This part closes the tail of a robotic mower below its shell and carries the charging contacts. Datum: drive axle x = 0, lawn z = 0, mm.

- Hangs under four posts at (150, ±72) and (120, ±150), feet at z 110, each with a 3.3 pilot hole.
- The shell's edge is at z 112 above it. The body's tub reaches back to x 134 between the posts and out to y ±136, with corners of radius 30.
- Wheels of 204 diameter turn about x 0, z 102.
- Two contact strips, 16 wide and 1 thick, lie at y ±28 and z 110, then hang behind the tail with their inner face at x 175, down to z 84.
- Each strip has holes at x 149, for an M3 screw with a nut 5.5 across flats and 2.4 high, and at x 159, for a 2.9 tapping screw. The nut can't be held with a spanner.
- Dock springs push on the strips at every charge; stones and kerbs knock the edge.
- 100,000 a year.

Knocks at the tail call for a material that gives and comes back, so I mould the skirt in PP with 3 mm walls. It is an apron with a flat shelf on top: the shelf meets the four posts at 110 mm, and the apron ends 80 mm above the lawn. Both ends stop at x 108, which leaves 6 mm to the wheels. A window in the shelf lets the tub through.

The contact strips lie on the shelf, and the apron backs their hanging ends against the dock's springs. Its plain outer face stands 2 mm clear of the strips at z 84 and 4 mm clear at the shelf, so they would bend that far before they touched it. Two upright ribs on that face for each strip, at y ±23 and ±33, take up most of the gap. They run from the lower edge up to z 105, are 2 mm thick at the foot and narrow upward by 0.6 degrees to leave the tool. Their crests lie at x 174.5 at the foot and 174.2 at the top, so a strip bends only 0.5 to 0.8 mm before it rests on them.

For each M3 nut there is a hexagonal pocket, 5.7 mm across flats and 2.5 deep, open at the top. The nut drops in before the strip covers it and can't turn. A low boss underneath keeps 2 mm of floor below the pocket. The tapping screw bites in a boss 7 mm long. Ribs, pockets and pilots all run vertically, so the tool needs no slides.

The model, in CadQuery:

```python
"""Rear skirt."""

import math
import cadquery as cq

DRAFT = 0.6  # draft of bosses, ribs and pilot holes, degrees
BIG_CLEAR = 4.6
SMALL_PILOT, SMALL_CLEAR, SMALL_BOSS = 2.3, 3.3, 6.4  # for 2.9 mm thread-forming screws
TRIM_WALL = 3
SKIRT_NET = tuple(tuple((x - inset, y - inset * y / 200, z) for x, y in ((174, 0), (173, 48), (168, 94), (159, 130), (147, 157), (134, 177), (119, 192), (100, 206)))
                  for z, inset in ((70, -1), (93, 1), (116, 3)))
SKIRT_Z, SKIRT_TOP, SKIRT_END = 80, 110, 108
SKIRT_WINDOW = ((90, 138, 0), (122, 138, 6), (140, 106, 20))  # x, y and corner radius of one half
SKIRT_POSTS = ((150, 72), (120, 150))
CONTACT_Y = 28
CONTACT_HOLES = (149, 159)
NUT_POCKET = (5.7, 2.5)
NUT_BOSS = (10.6, 1.5)
CONTACT_RIBS, CONTACT_RIB_TOP = ((174.5, 23), (174.5, 33)), 105  # x of the crest at the foot, and y


def slope(degrees):
    return math.tan(math.radians(degrees))


def paired(points):
    """Each point and its twin on the other side."""
    return [(x, side * y) for x, y in points for side in (1, -1)]


def peg(x, y, z0, z1, d):
    """A boss or hole of diameter d at z0 that narrows toward z1 by the draft."""
    height = abs(z1 - z0)
    return cq.Solid.makeCone(d / 2, d / 2 - height * slope(DRAFT), height, cq.Vector(x, y, z0), cq.Vector(0, 0, z1 - z0))


def along(poles, t):
    """The point at t on the uniform cubic B-spline of these poles, which ends in the first and the last, and its heading there."""
    padded = [poles[0] * 2 - poles[1], *poles, poles[-1] * 2 - poles[-2]]
    k = min(int(t), len(poles) - 2)
    s = t - k
    weights = ((1 - s) ** 3, 3 * s**3 - 6 * s**2 + 4, -3 * s**3 + 3 * s**2 + 3 * s + 1, s**3), (-3 * (1 - s) ** 2, 9 * s**2 - 12 * s, -9 * s**2 + 6 * s + 3, 3 * s**2)
    return [sum((p * (w / 6) for p, w in zip(padded[k:], row)), cq.Vector(0, 0, 0)) for row in weights]


def spots(net, steps):
    """Rows of points on the skin of a net, each with the outward normal."""
    columns = list(zip(*([cq.Vector(x, -y, z) for x, y, z in row[:0:-1]] + [cq.Vector(*p) for p in row] for row in net)))
    rows = []
    for i in range((len(net) - 1) * steps + 1):
        poles, rates = zip(*(along(column, i / steps) for column in columns))
        row = []
        for j in range(2 * len(columns) - 1):
            p, heading = along(poles, j / 2)
            row.append((p, heading.cross(along(rates, j / 2)[0]).normalized()))
        rows.append(row)
    return rows


def skin(net, grow=0.0):
    """The solid under the skin of a net, moved outward by grow."""
    rows, sections = spots(net, 3), []
    for i, row in enumerate(rows):
        points = []
        for k, (p, n) in enumerate(row):
            if i in (0, len(rows) - 1) or k in (0, len(row) - 1):  # the skin's borders keep their height
                n = cq.Vector(n.x, n.y, 0)
            points.append(p + n * grow)
        spline = cq.Edge.makeSpline(points, parameters=[float(k) for k in range(len(points))])
        sections.append(cq.Wire.assembleEdges([spline, cq.Edge.makeLine(points[-1], points[0])]))
    return cq.Solid.makeLoft(sections)


shelf = SKIRT_TOP - TRIM_WALL

skirt = (
    cq.Workplane("XY", origin=(SKIRT_END, -220, SKIRT_Z))
    .box(200 - SKIRT_END, 440, SKIRT_TOP - SKIRT_Z, centered=False)
    .intersect(cq.Workplane(obj=skin(SKIRT_NET)))
)

for x, y in paired(CONTACT_RIBS):  # they back the contact strips; the hollow, cut next, trims their roots
    rib = (
        cq.Workplane("XY", origin=((165 + x) / 2, y, SKIRT_Z))
        .rect(x - 165, 2)
        .extrude(CONTACT_RIB_TOP - SKIRT_Z, taper=DRAFT)
    )
    skirt = skirt.union(rib)

hollow = (
    cq.Workplane("XY", origin=(SKIRT_END - 4, -220, SKIRT_Z - 3))
    .box(204 - SKIRT_END, 440, shelf - SKIRT_Z + 3, centered=False)
    .intersect(cq.Workplane(obj=skin(SKIRT_NET, -TRIM_WALL)))
)
skirt = skirt.cut(hollow)

window = (
    cq.Workplane("XY", origin=(0, 0, shelf - 1))
    .polyline([(x, y) for x, y, r in SKIRT_WINDOW] + [(x, -y) for x, y, r in SKIRT_WINDOW[::-1]])
    .close()
    .extrude(TRIM_WALL + 2)
)
for x, y, r in SKIRT_WINDOW:
    if r:
        corners = cq.selectors.BoxSelector((x - 1, -y - 1, shelf - 2), (x + 1, y + 1, SKIRT_TOP + 2))
        window = window.edges("|Z").edges(corners).fillet(r)
skirt = skirt.cut(window)

posts = (
    cq.Workplane("XY", origin=(0, 0, shelf))
    .pushPoints(paired(SKIRT_POSTS))
    .circle(BIG_CLEAR / 2)
    .extrude(TRIM_WALL)
)
skirt = skirt.cut(posts)

for x, y in paired([(CONTACT_HOLES[0], CONTACT_Y)]):
    width, depth = NUT_POCKET
    pocket = (
        cq.Workplane("XY", origin=(x, y, SKIRT_TOP - depth))
        .polygon(6, width * 2 / math.sqrt(3))
        .workplane(offset=depth)
        .polygon(6, (width + 2 * depth * slope(3)) * 2 / math.sqrt(3))
        .loft(ruled=True)
    )
    clear = (
        cq.Workplane("XY", origin=(x, y, shelf - NUT_BOSS[1]))
        .circle(SMALL_CLEAR / 2)
        .extrude(TRIM_WALL + NUT_BOSS[1])
    )
    skirt = skirt.union(cq.Workplane(obj=peg(x, y, shelf, shelf - NUT_BOSS[1], NUT_BOSS[0]))).cut(pocket).cut(clear)

for x, y in paired([(CONTACT_HOLES[1], CONTACT_Y)]):
    skirt = skirt.union(cq.Workplane(obj=peg(x, y, shelf, shelf - 7, SMALL_BOSS)))
    skirt = skirt.cut(cq.Workplane(obj=peg(x, y, SKIRT_TOP, shelf - 7, SMALL_PILOT)))

result = skirt
```
